Please design the top closure of the electrical box on the robot's back. The box is open above, between two 3 mm side walls whose inner faces are 184 mm apart. From the front edge it is 262 mm to the inner face of the rear wall.

Each side wall has 3.4 mm holes 42 and 228 mm behind the front edge, 16 mm below the top edge. The top should end flush with the walls. A partition stands 108 mm from the front and ends 25 mm below the top edge. A soft strip will be stuck under your part to close that gap, so it needs a flat underside there.

Technicians open the box often and can't get a hand inside to hold anything. Dust falls on it, and someone will lean on it. We need 30 a year.

A flat plate would have nothing for the side holes to meet, so I fold a channel: a flat back with a leg down each side. It is 3 mm DC01 sheet, cut by laser and bent twice, which needs no tooling at 30 a year.

The channel is 261 mm long, leaving 1 mm at the rear wall, and 183 mm wide, leaving 0.5 mm at each side wall. A bent width varies by a few tenths and paint adds to it, so a lid that filled the 184 mm could jam or not go in at all. The screws draw walls and legs together. The legs are 24 mm deep. The holes at 16 mm down are then clear of the bend, which ends 6 mm down, and still have 8 mm to the edge.

The four holes are tapped M3 in the legs. Six turns of thread in 3 mm of steel are enough for a cover, and screws go in from outside with no nut to hold. The legs also stiffen the back against a leaning elbow. The middle stays plain for the soft strip.

The 1 mm at the rear wall is a slot 184 mm long, and left open it would let falling dust in. I ask the wall's designer for a 2 mm soft foam tape, 10 mm wide, across the wall's inner face from the top edge down; it then reaches below the lid's bends. The lid is set down 2 mm forward and pushed back, so that its rear end squeezes the tape to 1 mm and doesn't drag it down. The screws hold it there.

The part in CadQuery (millimetres):

```python
"""Box lid."""

import cadquery as cq

PAD_HALF = 92
BOX_SHEET = 3
BOX_TOP = 1090
BOX_REAR = 558
BOX_FRONT = 292
CHANNEL_LEG = 24
SIDE_PLAY = 0.5  # at each wall, for the bends' tolerance and paint
LID_SCREWS = [(334, 1074), (520, 1074)]


def block(length, width, height, radius):
    """A block standing on the legs' lower edge, its long upper edges rounded."""
    return (
        cq.Workplane("XY", origin=(0, 0, -CHANNEL_LEG))
        .box(length, width, height, centered=(False, True, False))
        .edges("|X and >Z")
        .fillet(radius)
    )


LID_LENGTH = BOX_REAR - BOX_FRONT - 5  # leaves 1 at the rear wall, for its foam tape
LID_WIDTH = 2 * (PAD_HALF - SIDE_PLAY)
LID_HOLES = [(x - BOX_FRONT, z - BOX_TOP) for x, z in LID_SCREWS]

outside = block(LID_LENGTH, LID_WIDTH, CHANNEL_LEG, 2 * BOX_SHEET)
inside = block(LID_LENGTH, LID_WIDTH - 2 * BOX_SHEET, CHANNEL_LEG - BOX_SHEET, BOX_SHEET)
screws = cq.Workplane("XZ").pushPoints(LID_HOLES).circle(3 / 2).extrude(PAD_HALF, both=True)

result = outside.cut(inside).cut(screws)
```
